Between the two ball bearings of a robot's track wheel, this part keeps the inner rings apart while an M4 axle screw, tightened to 1.5 N m, clamps them with about 1,900 N. The rings are 4 mm in bore and 5.6 mm outside, and their facing ends stand 15.0 mm apart when both bearings sit on their flanges; the outer bearing can still slide outwards until its retaining compound sets. It stands still while pillars circle it, which leaves an 11.5 mm bore free, the outer bearing loads the axle with up to 48 N at 17 mm from the inner ring's facing end, and 20,000 are used a year.

The part is round and small, so it is turned and drilled from bar, then faced to length in a second set-up.

Its length decides whether the bearings survive. I make it 15.2 mm, 0.2 mm more than the seated bearings need. The outer bearing slides out until it meets the sleeve, and the screw then clamps only inner rings and sleeve, not the balls.

Each end has a nose 5.6 mm across and 1 mm long, so it touches the inner ring only. The bore is 4.1 mm with 0.3 mm chamfers, which leaves 7.3 mm² at the end face: 1,900 / 7.3 = 260 MPa. Bending of 48 N x 17 mm adds about 94 MPa. 6061-T6 yields near 275 MPa, so I choose 7075-T6, at about 500.

Between the noses the body is 9 mm across, which stiffens the axle and clears the pillars by at least 1.2 mm.

The model, in build123d:

```python
"""Wheel sleeve."""

from build123d import *

SHEET = 2  # thickness of each of the wheel's two discs, which hold the bearings
LEAD_IN = 0.3
WHEEL_PILLAR = 17
BEARING_W = 4
BEARING_FLANGE = 1
SLEEVE_D, SLEEVE_BORE, NOSE_D, NOSE_L = 9, 4.1, 5.6, 1  # the noses touch the inner rings only
END_PLAY = 0.2  # the outer bearing slides in its seat until it stops on the sleeve, so that the axle can't load the balls


def sleeve_length(pillar):
    return pillar + 2 * (SHEET + BEARING_FLANGE - BEARING_W) + END_PLAY


def sleeve_profile(pillar):
    """(radius, z) along the outside of the sleeve between two bearings."""
    length, cone = sleeve_length(pillar), NOSE_L + (SLEEVE_D - NOSE_D) / 2
    return [(NOSE_D / 2, 0), (NOSE_D / 2, NOSE_L), (SLEEVE_D / 2, cone),
            (SLEEVE_D / 2, length - cone), (NOSE_D / 2, length - NOSE_L), (NOSE_D / 2, length)]


profile = sleeve_profile(WHEEL_PILLAR)

with BuildPart() as turned:
    with BuildSketch(Plane.XZ):
        Polygon((SLEEVE_BORE / 2, profile[0][1]), *profile, (SLEEVE_BORE / 2, profile[-1][1]), align=None)
    revolve(axis=Axis.Z)
    chamfer([e for e in turned.edges().filter_by(GeomType.CIRCLE) if e.radius < SLEEVE_BORE / 2 + 0.01], LEAD_IN)

result = turned.part
```
